This corner piece joins the frame under a welding table's top to a removable leg. With the leg off, it becomes a short leg for use on a bench.

Datum: its own outer upright corner, and the plate's underside. The leg is an L that wraps the outside. It has 7 mm holes for M6 screws in both wings, 20 from the datum corner and 50 and 90 below the plate. Inside, each screw meets an M6 weld nut with a 7.8 pilot. Two frame rails are fixed to the inner faces, one along each wing. They start 8 and 6 from the corner and occupy 10 to 40 below the plate. A foot plate 28 square is fixed on at 103 below.

Clamps need the first 10 mm under the plate free. Each corner carries 565 N, plus knocks when the table is moved. We need 12,000 a year.

Two jobs set the outline: a long seam along the rails, and a narrow foot below. Each wing is 97 wide from 10 to 40 below the plate, which gives the rails a long lap to weld. It then sweeps in through an R60 curve to 32 wide at the foot, so there is no sharp inner corner where a knock on the leg would bend it.

It is blanked and pierced in one stroke from 3 mm S235, then bent with an inside radius of 3. The four holes are 8 mm, to centre the nuts' pilots. Their edges lie 10 clear of the bend, so they stay round. The foot's edge ends at 103, flush on the foot plate.

The load is small: 565 N over four screws is 141 N each. The piece is powder coated after welding, with the nuts' threads masked.

The part in build123d (millimetres):

```python
"""Stub leg."""

from build123d import *

LEG_T = 2
STUB_T, STUB_WING, STUB_ARCH = 3, 97, 60
STUB_H, STUB_FOOT_W = 103, 32
FRAME_H = 40
TOE_ROOM = 10  # the wings start so far under the plate, to leave room for the clamps
BLANK_R = 1.5  # corners of stamped blanks
STUB_NUT_HOLE = 8
SCREW_IN = 22
SCREW_DROPS = (50, 90)
DIAGONAL = Plane((0, 0, 0), z_dir=(1, -1, 0))


def rounded(corners):
    """A polygon from (x, y, corner radius)."""
    with BuildSketch() as polygon:
        Polygon(*[corner[:2] for corner in corners], align=None)
        for x, y, radius in corners:
            if radius:
                fillet(polygon.vertices().sort_by_distance((x, y, 0))[0], radius)
    return polygon.sketch


STUB_OUTLINE = [(2 * STUB_T, TOE_ROOM, 0), (STUB_WING, TOE_ROOM, BLANK_R), (STUB_WING, FRAME_H, BLANK_R), (STUB_FOOT_W, FRAME_H, STUB_ARCH),
                (STUB_FOOT_W, STUB_H, BLANK_R), (2 * STUB_T, STUB_H, 0)]
wing = STUB_OUTLINE
thickness = STUB_T
drops = SCREW_DROPS
hole_in = SCREW_IN - LEG_T
hole_d = STUB_NUT_HOLE

with BuildPart() as corner:
    with BuildSketch(Plane((0, 0, 0), x_dir=(1, 0, 0), z_dir=(0, 1, 0))):
        add(rounded(wing))
        with Locations(*[(hole_in, drop) for drop in drops]):
            Circle(hole_d / 2, mode=Mode.SUBTRACT)
    extrude(amount=thickness, dir=(0, 1, 0))
    mirror(about=DIAGONAL)
    with BuildSketch(Plane.XY.offset(-TOE_ROOM)):
        with Locations((2 * thickness, 2 * thickness)):
            Circle(2 * thickness)
            Circle(thickness, mode=Mode.SUBTRACT)
        Rectangle(2 * thickness, 2 * thickness, align=Align.MIN, mode=Mode.INTERSECT)
    extrude(amount=TOE_ROOM - wing[-1][1])

result = corner.part
```
